Design the hub of a drone's free-running nose wheel.

- Tyre: bought, foam-filled, 96 mm outside, 28 mm wide, for a 56 mm rim. It is pushed on over the edge and must stay on in turns.
- Axle: 8 mm, fixed in a fork. The wheel runs on two sealed 608 bearings (8 x 22 x 7 mm), which must lie flush with the tyre's sides, with a 14 mm spacer between their inner rings.
- Load: 100 N standing, about 1,000 N at touchdown.
- Speed: touchdown at 20 m/s, about 4,000 rpm.
- Wet, gritty strips.
- The bearings must be replaceable.
- 50 a year.

Bearing seats and rim have to run true at 4,000 rpm, which a lathe gives in two settings. I turn the hub from 6061-T6 bar, which stands wet strips without paint.

It is 28 mm wide, like the tyre. The rim is 56 mm in diameter between two flanges of 62 mm. These lips are 3 mm high, enough to hold the tyre and low enough to push it over, and their inner sides slope.

Each end has a 21.99 mm seat, 7 mm deep, for a light press fit on the bearing's outer ring. Between the seats a 19 mm bore leaves two shoulders 14 mm apart. This equals the spacer, so tightening the axle does not load the bearings sideways. The bore also leaves room to drive a bearing out from behind.

Six 9 mm holes on a 38 mm circle save mass. They leave 3.5 mm of metal to the bearing seat and 4.5 mm to the rim.

CAD program (OpenSCAD, mm):

```openscad
// Nose hub.

$fn = 96;

RIM_D = 56;
FLANGE_D = 62;
FLANGE_T = 2;
WHEEL_HOLES = [38, 9];
BEARING = [8, 12.5, 22, 7];  // 608: bore, inner ring, outside, width
SEAT_D = 21.99;              // its M7 seat
SEAT_LEAD = 0.4;
HUB_BORE = 19;
NOSE_W = 28;
eps = 0.01;

// A solid about z from (diameter, z) corners.
module turned(outline) {
    rotate_extrude()
        polygon([for (p = outline) [p[0] / 2, p[1]]]);
}

module hub_profile(wide) {
    lip = (FLANGE_D - RIM_D) / 2;
    turned([
        [0, 0],
        [FLANGE_D, 0],
        [FLANGE_D, FLANGE_T],
        [RIM_D, FLANGE_T + lip],
        [RIM_D, wide - FLANGE_T - lip],
        [FLANGE_D, wide - FLANGE_T],
        [FLANGE_D, wide],
        [0, wide]
    ]);
}

// A plain through bore.
module bore(d, wide) {
    translate([0, 0, -eps])
        cylinder(d = d, h = wide + 2 * eps);
}

// A bearing seat up from z = 0, with a lead-in.
module seat(d, depth, lead) {
    turned([
        [0, -eps],
        [d + 2 * lead, -eps],
        [d + 2 * lead, 0],
        [d, lead],
        [d, depth],
        [0, depth]
    ]);
}

difference() {
    hub_profile(NOSE_W);

    bore(HUB_BORE, NOSE_W);

    seat(SEAT_D, BEARING[3], SEAT_LEAD);
    translate([0, 0, NOSE_W])
        mirror([0, 0, 1])
            seat(SEAT_D, BEARING[3], SEAT_LEAD);

    for (a = [0:60:300])
        rotate([0, 0, a])
            translate([WHEEL_HOLES[0] / 2, 0, 0])
                bore(WHEEL_HOLES[1], NOSE_W);
}
```
